Two inductive switches, M12 x 1, tell a lift where it stands. Design what holds them.

Take the switches' common plane as datum. They sit one above the other, 30 mm apart, at 15 mm above and below the middle, and look forward. A steel bar on the moving carriage passes 2 mm in front of their faces. The only fixed structure nearby is a thick steel upright: its edge is 38 mm to one side of the switches' axes, and its flat rear face lies 24 mm behind their sensing faces. A guide rail's M8 threads come out of that face, 80 mm apart in a row 70 mm from the switches' axes; their screws end 5 mm inside. Of the two places on each lift, one has a thread 28 mm above the middle, the other has them 35 mm above and 45 mm below it.

Each switch is held by two nuts, 17 mm across flats, and must be adjustable in height by 10 mm away from its partner. Loads are the switches' own weight and the lift's vibration. We need 80 a year.

A flat plate does this: 88 x 82 mm, laser cut from 6 mm S235 and welded to the upright's rear face. It reaches 72 mm sideways from the switches' axes, so 34 mm of it lies on the upright, enough for fillet welds along its upper and lower edges. These start at the upright's edge and end 60 mm from the switches' axes: each is 22 mm long, ample for such light loads, and stays 6 mm clear of the M8 threads. The plate's outer edge crosses those threads, so it is not welded.

Both switches share one upright slot, 12.5 mm wide. Its end centres are 25 mm from the middle, so a switch set at 15 mm can move 10 mm outward. 

About 10 mm of plate remains round the slot's free side and ends, which supports the nuts. At 6 mm the plate stays stiff while they are tightened, and the switches keep their 2 mm gap.

The model, in CadQuery:

```python
"""Switch tab. Two switches are set in the slot, each between two nuts."""

import cadquery as cq

LOW_ZONE, FLOOR_LIMIT = 770, 740  # two switching heights of the lift; the switches stand as far apart as these
SWITCH_THREAD = (12, 1)
TAB_T = 6
TAB_SLOT = 20
SWITCH_STEP = LOW_ZONE - FLOOR_LIMIT

y = (SWITCH_STEP + TAB_SLOT) / 2
slot_w = SWITCH_THREAD[0] + 0.5

result = (
    cq.Workplane("XY")
    .center((-16 + 72) / 2, 0)
    .rect(72 + 16, 2 * (y + 16))
    .extrude(TAB_T)
    .edges("|Z")
    .fillet(4)
    .faces(">Z")
    .workplane(origin=(0, 0, 0))
    .slot2D(2 * y + slot_w, slot_w, 90)
    .cutThruAll()
)
```
